Design the toothed bar that steers a vehicle of 370 kg, loaded. All places are from its middle, wheels straight.

- It slides 48 mm each way in two bronze bushes of 25 mm bore, which lie from 23 to 43 mm out on both sides.
- A pinion with 18 teeth of module 2, 22 mm wide, drives it; the pinion's axis is 26 mm from the bar's.
- A pad with a round hollow presses on the back, opposite the pinion.
- On each end sits a clevis with a socket 6 mm deep. Its stop face is 92 mm out, and one M8 screw along the axis holds it.

At the motor's peak of 45 N m the bar pushes with 2.5 kN, and one tie rod may take it all. The housing is greased and closed by bellows. We build 100 a year.

Bushes and sockets are round, so the bar is round too: 25 mm C45, 196 mm long, which fills both 6 mm sockets. C45 hardens by induction at the teeth while the core stays tough. The bar is ground afterwards, to run true in the bushes.

The pinion's pitch radius is 18 mm, which puts the pitch line 26 - 18 = 8 mm from the bar's axis. A flat is milled at 10 mm, for the tips, and the teeth are cut into it. The rest of the circle stays whole, and carries the bar through the bushes and against the pad.

There are 21 gaps, out to 63 mm each side. At the 48 mm stop, 15 mm of teeth are left beyond the pinion's centre, so it never runs on to a last tooth.

Both ends are faced and tapped M8, 20 mm deep. The screw sees 2,500 N / 36.6 mm² = 68 MPa. A 1 mm chamfer leads each end into its socket. The surface is blackened, as the grease does the rest.

The model, in build123d:

```python
"""Rack."""

from functools import cache
from math import acos, pi, radians, sin, tan
from build123d import *

SIDES = (1, -1)  # right and left, or front and rear
RACK_D = 25
RACK_FLAT = 10
RACK_TRAVEL = 48
RACK_MODULE = 2
RACK_GAPS = 10
RACK_TEETH_L = 2 * round((RACK_GAPS + 1) * pi * RACK_MODULE)
NECK_X = 44
CLEVIS_SOCKET = 6
CLEVIS_X = NECK_X + RACK_TRAVEL
BACKLASH = 0.12
X, Y, Z = Vector(1, 0, 0), Vector(0, 1, 0), Vector(0, 0, 1)
CUT = Mode.SUBTRACT
PITCH = {3: 0.5, 4: 0.7, 5: 0.8, 6: 1, 8: 1.25, 10: 1.5, 12: 1.75, 16: 2, 20: 1.5}
CORE = {3: 2.5, 4: 3.3, 5: 4.2, 6: 5, 8: 6.8, 10: 8.5, 12: 10.2, 16: 14, 20: 18.5}


def on(origin, z=Z, x=None):
    """A place whose z axis points along z."""
    z = Vector(z).normalized()
    return Plane(origin=origin, z_dir=z, x_dir=x if x is not None else (Y if abs(z.X) > 0.9 else X - z * z.X)).location


def block(x, y, z, mode=Mode.ADD):
    add(Solid.make_box(abs(x[1] - x[0]), abs(y[1] - y[0]), abs(z[1] - z[0]), Plane((min(x), min(y), min(z)))), mode=mode)


def tapped(d, points, way, depth):
    """Blind threads from the points along way, with the core hole three pitches deeper and the drill's point."""
    floor, r = depth + 3 * PITCH[d], CORE[d] / 2
    hole = lathe([(0, 0), (d / 2, 0), (d / 2, depth), (r, depth), (r, floor), (0, floor + 0.6 * r)])
    add([on(p, way) * hole for p in points], mode=CUT)


def outline(points, plane=Plane.XY):
    """A polygon as a face; a third number rounds its corner."""
    turns = []
    for k, p in enumerate(points):
        here = Vector(p[:2])
        a, b = ((Vector(q[:2]) - here).normalized() for q in (points[k - 1], points[(k + 1) % len(points)]))
        r, half = sum(p[2:]), acos(max(a.dot(b), -1)) / 2
        turns.append((here + a * r / tan(half), here + (a + b).normalized() * (r / sin(half) - r), here + b * r / tan(half)) if r else (here,))
    edges = [Edge.make_three_point_arc(*turn) for turn in turns if len(turn) == 3]
    edges += [Edge.make_line(a[-1], b[0]) for a, b in zip(turns, turns[1:] + turns[:1]) if (a[-1] - b[0]).length > 1e-6]
    face = Face(Wire(edges))
    return plane * (face if face.normal_at().Z > 0 else -face)


def lathe(profile):
    """A turned shape from its half section (r, z); a third number chamfers that corner."""
    points = []
    for k, p in enumerate(profile):
        here = Vector(p[:2])
        beside = (profile[k - 1], profile[(k + 1) % len(profile)]) if len(p) > 2 else ()
        points += [tuple(here + (Vector(q[:2]) - here).normalized() * p[2])[:2] for q in beside] or [p]
    return Solid.revolve(outline(points, Plane.XZ), 360, Axis.Z)


@cache
def make_rack():
    """Runs along z, with its teeth toward +y."""
    m, pitch_line, end, r = RACK_MODULE, RACK_FLAT - RACK_MODULE, CLEVIS_X + CLEVIS_SOCKET, RACK_D / 2
    half_gap = lambda y: (pi * m / 2 + BACKLASH) / 2 + (y - pitch_line) * tan(radians(20))
    root = pitch_line - 1.25 * m
    with BuildPart() as rack:
        add(lathe([(0, -end), (r, -end, 1), (r, end, 1), (0, end)]))
        block((-r, r), (RACK_FLAT, r), (-RACK_TEETH_L / 2, RACK_TEETH_L / 2), CUT)
        gap = outline([(root, -half_gap(root)), (root, half_gap(root)), (r, half_gap(r)), (r, -half_gap(r))], Plane.YZ)
        extrude([Pos(0, 0, k * pi * m) * gap for k in range(-RACK_GAPS, RACK_GAPS + 1)], amount=r, both=True, mode=CUT)
        for s in SIDES:
            tapped(8, [(0, 0, s * end)], -s * Z, 20)
    return rack.part


result = make_rack()
```
